The grin is the largest feature on our pumpkin drone's face, and it hits the wall first. It should look cut through, with teeth, and weigh little because it sits far forward.

Datum in front view: x = 0 at the nose, z = 0 at the cage's joint; mm. The lower cage, in ABS, has crests of radius 90 at z = 0 that curve in below on a radius of 58 up to a lean of 35 degrees, then 44. There are twelve even lobes, with a crest at x = 0. Creases, midway between crests, lie 4 deeper at z = 0 and about 11 at z = -40. It offers three 1.7 holes, running front to back through a 1.1 wall, at x/z ±36/-4.5 and 0/-35.

The nose ends at z = -0.1. Below z = -43 the feet begin. Stay within x ±55.

A crash at 70 g puts 62 N on the drone's front. Build rate: 100,000 yearly.

To look carved, the mouth is an open frame 97 wide and 39 high, with six teeth above and six below. It stands 2.1 outside the crests, so its black outline throws a shadow.

Weight matters here, so I hollow it from behind: the wall is 0.9, and lips 1 deeper run along its edges to stiffen it and hide the hollow. Two small square dimples mark the upper bar.

Three 1.5 pegs fit the holes with 0.1 all round for cement. Each has a 2.6 seat that reaches back to the cage. If the seats alone took the crash, each ring round its hole would have 3 mm², and 62 N / 9.1 mm² = 7 MPa, which ABS carries. Bending of the thin bars between them is still to be tested.

ABS is tough, black throughout and cements to the cage. All pegs and hollows face one way, so the injection mould opens straight. Without draft, though, the edges, lips and pegs would drag in it. So all lean 1 degree, which takes about 0.07 a side over the deepest 4 mm. The edges and dimples release toward the front, the hollow and pegs toward the back, and the lips keep their 0.9. As the mouth curves back by 20, the lean also shifts its outlines, by up to 0.2.

CAD program (CadQuery, mm):

```python
"""Mouth."""

from math import cos, radians, sin, tan
import cadquery as cq

CAGE_WALL = 1.1
WALL = 0.9
LEAD_IN = 0.3
PLAY = 0.2
LOBES = 12
LOBE = 360 / LOBES
CREST_R, CREASE_R = 90, 86
CAGE_LEAN = 1  # of the wall where it leaves the split
UPPER_CREST = ((82, 25), (35, 90))  # tangent arcs: radius, and the lean at which each ends
LOWER_CREST = ((58, 35), (44, 80))
LOWER_CREASE = ((48, 35), (40, 80))
PEG_D = 1.5
PEG_SEAT = 2.6
PEG_PROUD = 0.6
MOUTH_OUT = ((48.7, -0.8), (47.4, -7.5), (45.2, -15.3), (41.5, -23.2), (37, -29.2), (31, -33.7), (22.3, -37), (11, -39), (0, -39.7))
MOUTH_IN = ((42, -8.5), (40.2, -14), (36.3, -20.5), (30.2, -24.6), (24, -27), (17, -28.8), (10, -29.8), (0, -30.3))
TEETH = ((6.4, -14, 0), (19.8, -12.6, 0), (30.6, -13, 0), (7, -26, 182), (19.8, -22.4, 190), (31.9, -18.8, 205))  # tip, turn
TOOTH_W, TOOTH_L, TOOTH_FLANK, TOOTH_CORNER = 4.2, 7, 12, 0.5
GUM_W, GUM_EDGE = 10, -12  # between the two front teeth
MOUTH_PROUD, MOUTH_CORNER, MOUTH_EDGE, LIP_H = 2.1, 0.8, 0.5, 1
DIMPLES, DIMPLE_W, DIMPLE_DEPTH = ((-6.6, -5), (6.6, -5)), 2.6, 1.2
MOUTH_PEGS = ((-36, -4.5), (36, -4.5), (0, -35))
DRAFT = 1  # the mould opens from front to back
SLOPE = tan(radians(DRAFT))
BACK, FRONT = 60, 100  # the outlines are drawn between these distances from the cage's axis; halfway they have their given size


def polar(r, bearing, z=0):
    return cq.Vector(r * sin(radians(bearing)), -r * cos(radians(bearing)), z)


def meridian(start_r, arcs, inset=0):
    """A rib's line as (r, distance from the split), inset from the cage's outside."""
    lean = CAGE_LEAN
    at = (start_r - inset * cos(radians(lean)), -inset * sin(radians(lean)))
    line = cq.Workplane("XY").moveTo(*at)
    for radius, end in arcs:
        r = radius - inset
        x, y = at[0] - r * cos(radians(lean)), at[1] - r * sin(radians(lean))
        middle, at = [(x + r * cos(radians(a)), y + r * sin(radians(a))) for a in ((lean + end) / 2, end)]
        line = line.threePointArc(middle, at)
        lean = end
    return line.wire().val()


def pumpkin(inset=0):
    """The faces of the lobed body below the split."""
    crest = meridian(CREST_R, LOWER_CREST, inset)
    crease = meridian(CREASE_R, LOWER_CREASE, inset)
    steps = 9
    rings = []
    for k in range(steps + 1):
        high, low = crest.positionAt(k / steps), crease.positionAt(k / steps)
        high_z, low_z = (-high.y, -low.y) if k else (0, 0)
        rings.append(cq.Wire.assembleEdges([
            cq.Edge.makeThreePointArc(
                polar(low.x, LOBE * (n - 0.5), low_z),
                polar(high.x, LOBE * n, high_z),
                polar(low.x, LOBE * (n + 0.5), low_z),
            )
            for n in range(LOBES)
        ]))
    return cq.Solid.makeLoft(rings).Faces()


def envelope(proud):
    """The front half of the round body that lies so far outside the crests; the face plates follow it."""
    upper, lower = meridian(CREST_R, UPPER_CREST, -proud), meridian(CREST_R, LOWER_CREST, -proud)
    shares = [k / 10 for k in range(1, 11)]
    below = [lower.positionAt(s) for s in reversed(shares)]
    above = [upper.positionAt(s) for s in shares]
    points = [(p.x, -p.y) for p in below] + [(CREST_R + proud, 0)] + [(p.x, p.y) for p in above]
    return (
        cq.Workplane("XZ")
        .spline(points)
        .lineTo(0, points[-1][1])
        .lineTo(0, points[0][1])
        .close()
        .revolve(180, (0, 0, 0), (0, -1, 0))
    )


def plate(body, front, back, edge=0):
    """What the body, turned to the front, covers of the envelope's skin, between two distances from the crests, with its front edge rounded."""
    skin = body.rotate((0, 0, 0), (1, 0, 0), 90).intersect(envelope(front)).cut(envelope(back))
    if edge:
        largest = skin.faces().sort(lambda f: f.Area())[-2:]
        skin = largest.sort(lambda f: f.Center().y)[0].edges().fillet(edge)
    return skin


def pegs(places, root):
    """Pegs from inside a face plate through the cage's wall; their seats bear on the cage. Both have their given diameter at its outside."""
    def radius(d, z):
        return d / 2 + (z - CAGE_WALL) * SLOPE

    outer_skin, inner_skin = pumpkin(), pumpkin(CAGE_WALL)
    tip = -PEG_PROUD
    studs = []
    for x, z in places:
        # on the inside of the cage's wall, facing forward
        ray = cq.Edge.makeLine(cq.Vector(x, 0, z), cq.Vector(x, -FRONT, z)).split(*inner_skin)
        inside = sorted(v.Center().y for v in ray.Vertices())[1]
        spot = cq.Plane(origin=(x, inside, z), xDir=(1, 0, 0), normal=(0, 0, -1))
        peg = (
            cq.Workplane(spot)
            .polyline([
                (0, tip),
                (radius(PEG_D, tip) - LEAD_IN, tip),
                (radius(PEG_D, tip + LEAD_IN), tip + LEAD_IN),
                (radius(PEG_D, 15), 15),
                (0, 15),
            ])
            .close()
            .revolve(360, (0, 0, 0), (0, 1, 0))
        )
        seat = (
            cq.Workplane(spot)
            .polyline([(0, 0), (radius(PEG_SEAT, 0), 0), (radius(PEG_SEAT, 15), 15), (0, 15)])
            .close()
            .revolve(360, (0, 0, 0), (0, 1, 0))
        )
        seat = min(seat.val().split(*outer_skin).Solids(), key=lambda s: s.Center().y)
        studs.append(cq.Workplane(obj=seat).union(peg).intersect(envelope(root)))
    return studs


def smile(half, inset, height):
    """A grin with a straight upper edge, inset from both of its edges."""
    through = [cq.Vector(x, z) for x, z in (*half, *((-x, z) for x, z in half[-2::-1]))]
    params = [0.0]
    for p, q in zip(through, through[1:]):
        params.append(params[-1] + (q - p).Length)
    line = cq.Edge.makeSpline(through, parameters=params)
    start = line.tangentAt(0)
    corner = inset * (1 - start.x) / start.y  # how far the corner moves across, so that the inset holds right up to it
    between = []
    for p, u in zip(through[1:-1], params[1:-1]):
        along = line.tangentAt(u, mode="parameter")
        between.append(p + cq.Vector(along.y, -along.x) * inset)
    points = [through[0] + cq.Vector(corner, -inset), *between, through[-1] + cq.Vector(-corner, -inset)]
    return cq.Workplane("XY", origin=(0, 0, height)).spline(points).close().val()


def grin(half, inset=0, way=1):
    """The smile as a body that narrows (1) or widens (-1) toward the front by the draft."""
    lean = way * (FRONT - BACK) / 2 * SLOPE
    return cq.Workplane(obj=cq.Solid.makeLoft([smile(half, inset - lean, BACK), smile(half, inset + lean, FRONT)]))


# These bodies lie on their backs, with z toward the front. The mould's front half forms the edges, teeth and dimples, its rear half the hollow and the pegs.
grown = (FRONT - BACK) / 2 * SLOPE
tip = TOOTH_W / 2 + grown
root = tip + (TOOTH_L + 2 * grown) * tan(radians(TOOTH_FLANK))
tooth = (
    cq.Workplane("XY", origin=(0, 0, BACK))
    .polyline([(-tip, -grown), (tip, -grown), (root, TOOTH_L + grown), (-root, TOOTH_L + grown)])
    .close()
    .extrude(FRONT - BACK, taper=DRAFT)
    .edges("not(<Z or >Z)")
    .fillet(TOOTH_CORNER)
)
face = grin(MOUTH_OUT).edges("not(<Z or >Z)").fillet(MOUTH_CORNER)

gum = (
    cq.Workplane("XY", origin=(0, 0, BACK))
    .center(0, GUM_EDGE + (TOOTH_L - grown) / 2)
    .rect(GUM_W + 2 * grown, TOOTH_L + grown)
    .extrude(FRONT - BACK, taper=DRAFT)
)
opening = grin(MOUTH_IN, way=-1)
for x, z, turn in TEETH:
    for way in (-1, 1):
        opening = opening.cut(tooth.rotate((0, 0, 0), (0, 0, 1), way * turn).translate((way * x, z, 0)))
opening = opening.cut(gum)

# behind the bars and the teeth; a lip stays along both edges
hollow = grin(MOUTH_OUT, WALL).cut(grin(MOUTH_IN, -WALL, -1)).union(grin(MOUTH_IN, PLAY))
# The pads behind the dimples run down into the inner lip
pad = DIMPLE_W / 2 + WALL
pad_foot = MOUTH_IN[0][1] + WALL / 2
for x, z in DIMPLES:
    hollow = hollow.cut(
        cq.Workplane("XY", origin=(0, 0, CREST_R + 4))
        .center(x, (pad_foot + z + pad) / 2)
        .rect(2 * pad, z + pad - pad_foot)
        .extrude(-8, taper=DRAFT)
    )
dimples = (
    cq.Workplane("XY", origin=(0, 0, CREST_R + 4))
    .pushPoints(DIMPLES)
    .rect(DIMPLE_W, DIMPLE_W)
    .extrude(-8, taper=DRAFT)
)

mouth = (
    plate(face, MOUTH_PROUD, MOUTH_PROUD - WALL - LIP_H, MOUTH_EDGE)
    .cut(opening.rotate((0, 0, 0), (1, 0, 0), 90))
    .cut(plate(hollow, MOUTH_PROUD - WALL, -1))
    .cut(plate(dimples, MOUTH_PROUD + 1, MOUTH_PROUD - DIMPLE_DEPTH))
)
for stud in pegs(MOUTH_PEGS, MOUTH_PROUD - WALL / 2):
    mouth = mouth.union(stud)

result = mouth
```
